The seat of a rideable robot has a padded backrest, carried by a pair of these parts on a steel seat plate. The datum is the saddle post's axis at the plate's top face.

- The plate is 8 mm thick and ends 115 mm behind the datum.
- The backrest is bought. It clamps on two 14 mm round members, 44 mm apart, in sockets 45 mm deep.
- The socket mouths are 221 mm behind the datum and 184 mm above it. The sockets lean back 8° from vertical.
- The rider pushes back with 400 N, 81 mm above the socket mouths. The pair shares it.
- The saddle reaches 95 mm behind the datum, and from 20 mm behind it is at least 33 mm above the plate; stay clear of it.
- It stands outdoors.
- Ten are needed a year.

The clamp asks for 14 mm round ends, so the whole part is one solid 14 mm bar of S355, bent twice and welded to the plate. It is powder coated with the plate, except for its upper 45 mm, which is masked: a coat of 0.1 mm would make that end 14.2 mm thick, too much for the socket. The bare end is waxed against rust before the backrest goes on.

The push acts 258 mm above the bar's lower run. Each bar takes half of 400 N × 258 mm, and with a section modulus of 269 mm³ that gives 192 MPa. A 14 × 2 mm tube would have 199 mm³ and see 259 MPa, so solid bar buys margin for little mass.

The first straight, 65 mm long, lies on the plate and gives the weld its length. It starts 45 mm behind the datum and passes 19 mm under the saddle. A 60° bend then carries the bar back and up, clear of the saddle. After 136 mm a second bend of 22° brings it to the backrest's lean. The last straight is 70 mm: 45 mm for the socket and 25 mm to spare below it. Both bends have a 40 mm radius and lie in one plane.

The model, in FreeCAD:

```python
"""Back rod. The origin is the centre of its front end, 45 mm behind the datum and 7 mm above the plate; x points backward and z up."""

import math
import FreeCAD as App
import Part
from FreeCAD import Vector

SEAT_ROD_D, SEAT_ROD_BEND = 14, 40
BACK_ROD_PATH = [(65, 60), (136, 22), (70, 0)]


def bent_path(runs, radius):
    """A centre line in the x-z plane that starts along +x: straights, each with the bend after it (+ is up)."""
    def turn(vector, angle):
        return App.Rotation(Vector(0, 1, 0), angle).multVec(vector)

    edges = []
    point, heading = Vector(0, 0, 0), Vector(1, 0, 0)
    for length, angle in runs:
        end = point + heading * length
        edges.append(Part.LineSegment(point, end).toShape())
        point = end
        if angle:
            side = turn(heading, -math.copysign(90, angle)) * radius
            arc = [point + side - turn(side, -angle * k / 2) for k in range(3)]
            edges.append(Part.Arc(*arc).toShape())
            point, heading = arc[-1], turn(heading, -angle)
    return Part.Wire(edges)


runs = BACK_ROD_PATH
radius = SEAT_ROD_BEND
d = SEAT_ROD_D

path = bent_path(runs, radius)
profile = Part.Wire(Part.Circle(Vector(0, 0, 0), Vector(1, 0, 0), d / 2).toShape())
rod = path.makePipeShell([profile], True, False)

result = rod
Part.show(result)
```
